A car-charging connector must lock to the inlet against a 150 N pull, release at 25 N or less mid-button, and open a switch before it lets go, in rain and at -30 to 50 °C. All places count from a 3 mm pivot pin held between bosses 10.2 mm apart: ahead, the inlet's lug has its locking face at 55 mm and its top 1 mm below the pin, and needs 3 mm of overlap, while a 10.6 mm slot in the nose's flange, at 28.5 to 32 mm, gives a rest 1 mm below the pin. Behind it, a switch at 25 mm opens 0.4 mm below the rest position and has its 13 mm long body 3.6 mm below the pin; a 9 mm coil spring at 60 mm pushes up, 14 mm above the pin, with 10 to 16 N; and the thumb's opening, 41 x 16 mm, is centred at 56 mm. A rib in the handle, 54 mm behind the pin and 5.8 mm below it, stops the swing at 5 degrees; 30,000 a year.

Hook, switch and thumb share one rigid lever, so their order can't change. The switch opens after 0.4 / 25, or 0.9 degrees; the 3 mm hook clears the lug only after 3 / 55, or 3.1 degrees. The full swing lifts it 4.8 mm.

The button's middle is 55.5 mm from the pin, so the thumb needs about 16 x 60 / 55.5 = 17 N. A 30 degree ramp lets the hook ride over the lug by itself. Its locking face is undercut by 0.4 mm in 3 mm. On a lug undercut to match, a 150 N pull draws the hook down with 150 x 0.4 / 3 = 20 N, less 150 x 2.5 / 55 = 7 N because it passes 2.5 mm below the pin, so 13 N is left. On an upright lug only the hook's lower edge bears, 4 mm below the pin, and the pull lifts the hook with 150 x 4 / 55 = 11 N. The spring's 10 x 60 / 55 = 11 N only just balances that, and friction is the reserve.

I mould it in glass-filled nylon for strength and wear. The arm is an I-section 5 mm high and 9.6 mm wide. Direct pull gives 150 / 32 = 5 MPa and bending, with the pull on the hook's lower edge, 150 x 5.5 x 2.5 / 95 = 22 MPa, which is low.

Pockets from below keep the thick button end even in wall. The underside rises 1.5 mm behind the switch's plunger; without that, the lever would hit the switch's body before its stop.

CAD program (CadQuery, mm):

```python
"""Latch. x runs ahead and y up, from an origin 32 mm ahead of the pin and 29 mm below it; z runs along the pin."""

import math
import cadquery as cq

PLAY = 0.3
PIVOT = (-32, 29)
PIN_D = 3
LATCH_LOW, LATCH_TOP, LATCH_W, HOOK_X, HOOK_TIP, HOOK_LOW, HOOK_UNDERCUT = 28, 34, 9.6, 23, 29, 25, 0.4
HOOK_RAMP, LATCH_RECESS = 30, (3, 30.5, 37, 2)
LATCH_RELIEF = 1.5  # its underside rises behind the plunger, and clears the switch's body at the stop
BUTTON_X, BUTTON_Y, BUTTON_W, BUTTON_RIBS = (-107, -68), (46, 48.5), 15, 7
SPRING_X, SPRING_SEAT, SPRING_L, SPRING_D, SPRING_WIRE = -92, 17, 26, 9, 0.9
SWITCH_X = -57
PLUNGER_D = 2.2


def posts(places, d, tip, root, draft=1.0):
    """Bosses or holes along z, d across at the tip and widening toward the root."""
    length = abs(root - tip)
    post = cq.Solid.makeCone(d / 2, d / 2 + length * math.tan(math.radians(draft)), length,
                             cq.Vector(0, 0, tip), cq.Vector(0, 0, root - tip))
    return cq.Workplane("XY").pushPoints(places).eachpoint(lambda loc: post.moved(loc))


def drafted(outline, height, draft=1.0):
    """Prism on a counterclockwise outline, its sides leaning inward and its corners kept sharp."""
    inset = height * math.tan(math.radians(draft))
    low = [cq.Vector(x, y, 0) for x, y in outline]
    top = []
    for a, b, c in zip(low[-1:] + low[:-1], low, low[1:] + low[:1]):
        m = cq.Vector(a.y - b.y, b.x - a.x, 0).normalized()
        n = cq.Vector(b.y - c.y, c.x - b.x, 0).normalized()
        top.append(b + (m + n) * (inset / (1 + m.dot(n))) + cq.Vector(0, 0, height))
    sides = [[low[i - 1], low[i], top[i], top[i - 1]] for i in range(len(low))]
    faces = [cq.Face.makeFromWires(cq.Wire.makePolygon(p, close=True)) for p in [low, top] + sides]
    return cq.Workplane(obj=cq.Solid.makeSolid(cq.Shell.makeShell(faces)))


def latch_hollows():
    """Pockets from below, with webs left at the stop, switch and pivot, and a spigot for the spring."""
    wide, narrow, ceiling = BUTTON_W - 4, LATCH_W - 4.5, SPRING_SEAT + SPRING_L
    pockets = [(-102, 5.5, wide, ceiling), (SPRING_X, wide, wide, ceiling), (-77.5, 14.5, wide, ceiling + 1),
               (-64, 8, narrow, 34), (-45, 17, narrow, 35), (-22, 10, narrow, 34)]
    hollows = cq.Workplane("XY")
    for x, long, across, top in pockets:
        hollows = hollows.union(
            cq.Workplane(cq.Plane((x, LATCH_LOW - 5, 0), (1, 0, 0), (0, 1, 0)))
            .placeSketch(cq.Sketch().rect(long, across).vertices().fillet(1))
            .extrude(top - LATCH_LOW + 5, taper=1)
        )
    spigot = (
        cq.Workplane("XZ", origin=(SPRING_X, ceiling, 0))
        .slot2D(SPRING_D - 2 * SPRING_WIRE - PLAY, 2.4, 90)
        .extrude(4, taper=5)
    )
    return hollows.cut(spigot)


(x0, x1), (y0, y1), pitch = BUTTON_X, BUTTON_Y, (BUTTON_X[1] - BUTTON_X[0] - 3) / BUTTON_RIBS
ramp = (LATCH_LOW - HOOK_LOW) / math.tan(math.radians(HOOK_RAMP))
latch = drafted(
    [(x1 - 2, LATCH_LOW + LATCH_RELIEF), (SWITCH_X - PLUNGER_D / 2, LATCH_LOW),
     (HOOK_X + HOOK_UNDERCUT, LATCH_LOW), (HOOK_X, HOOK_LOW), (HOOK_TIP - ramp, HOOK_LOW), (HOOK_TIP, LATCH_LOW),
     (HOOK_TIP, LATCH_TOP), (14, LATCH_TOP), (10, LATCH_TOP - 1), (0, LATCH_TOP - 1), (PIVOT[0], LATCH_TOP + 4), (x1 - 2, LATCH_TOP + 2.5)],
    LATCH_W / 2,
)
hub = cq.Workplane("XY", origin=(*PIVOT, 0)).circle(4.5).extrude(LATCH_W / 2, taper=1)
button = (
    cq.Workplane("XY")
    .placeSketch(
        cq.Sketch()
        .polygon([(x0, LATCH_LOW), (x1, LATCH_LOW), (x1, y1), (x0, y0), (x0, LATCH_LOW)])
        .vertices("not <Y")
        .fillet(1.5)
    )
    .extrude(BUTTON_W / 2, taper=1)
)
grooves = [(x0 + 1.5 + (k + 0.5) * pitch, y0 + 1.3 + (y1 - y0) * (k + 0.5) / BUTTON_RIBS) for k in range(BUTTON_RIBS)]
flare = LATCH_W * math.tan(math.radians(1))
recess = (  # the hook's arm is an I-beam
    cq.Workplane("XY", origin=(*LATCH_RECESS[:2], 1.2))
    .slot2D(*LATCH_RECESS[2:])
    .workplane(offset=LATCH_W / 2)
    .slot2D(LATCH_RECESS[2] + flare, LATCH_RECESS[3] + flare)
    .loft(ruled=True, combine=False)
)
latch = (
    latch.union(hub)
    .union(button)
    .cut(posts(grooves, 4.5, 0, BUTTON_W))
    .cut(recess)
    .mirror("XY", union=True)
    .cut(cq.Workplane("XY", origin=(*PIVOT, 0)).circle(PIN_D / 2 + 0.1).extrude(LATCH_W, both=True))
)
for s in (-1, 1):  # switch pad, hub and hook are cored from both sides
    latch = latch.cut(posts([(SWITCH_X, 32.5), (PIVOT[0], 34.3), ((HOOK_X + HOOK_TIP) / 2, 31)], 3, s, s * LATCH_W))
latch = latch.cut(latch_hollows())

result = latch
```
